In a vacuum pump the rotor has 0.15 mm of end clearance in all, and this cap sets how that is shared between the two ends. It bears on the outer ring of a 20 × 47 × 14 ball bearing, against 150 N from springs at the far end of the shaft. All distances run from the end plate's running face: the bearing ends at 21, the housing is threaded M52 × 1.5 from 23 to 30, and a coupling spins from 32 on. The shaft is 20 mm thick up to 23 and thinner beyond. The setting is made by hand, once, before the coupling goes on, and then has to stay. One per pump, 3,000 a year.

A fine thread makes a good adjuster: at 1.5 a turn, moving the rotor 0.075 from one end plate to mid-position takes 18°, easy to judge by hand. Threadlocker then holds it.

The cap is 9 long, which brings it flush with the housing at 30 and keeps it 2 clear of the coupling. A hexagon would stand into that gap, so the spanner gets two blind holes, 5 across and 36 apart.

A plain nose, 46 across and 2 long, reaches past the thread's end to the bearing. Its face is recessed inside 39, so it presses on the outer ring alone and leaves the seal and inner ring free. The 22 bore clears the shaft by 1 all round.

Apart from the spanner holes, everything is round about one axis, so it is turned from free-cutting bar, drilled, tumbled and zinc plated.

The model, in OpenSCAD:

```openscad
// End cap. z = 0 is the nose's face on the bearing, 21 from the end plate's
// running face; z runs toward the coupling.

$fn = 96;

cap_d = 52;
cap_l = 9;
cap_nose = [46, 2];    // diameter, length
cap_recess = [39, 1];  // diameter, depth
cap_bore = 22;
spanner_r = 18;
spanner_d = 5;
spanner_deep = 4;

eps = 0.01;

// A solid about z from its half section.
module turned(points) {
    rotate_extrude()
        polygon(points);
}

module cap() {
    r = cap_d / 2;
    nose_r = cap_nose[0] / 2;
    nose_l = cap_nose[1];
    recess_r = cap_recess[0] / 2;
    recess_l = cap_recess[1];

    difference() {
        turned([
            [recess_r, 0],
            [nose_r, 0],
            [nose_r, nose_l],
            [r - 1, nose_l],
            [r, nose_l + 1],
            [r, cap_l],
            [cap_bore / 2, cap_l],
            [cap_bore / 2, recess_l],
            [recess_r, recess_l]
        ]);

        for (a = [0, 180])
            rotate([0, 0, a])
                translate([spanner_r, 0, cap_l - spanner_deep])
                    cylinder(d = spanner_d, h = spanner_deep + eps);
    }
}

cap();
```
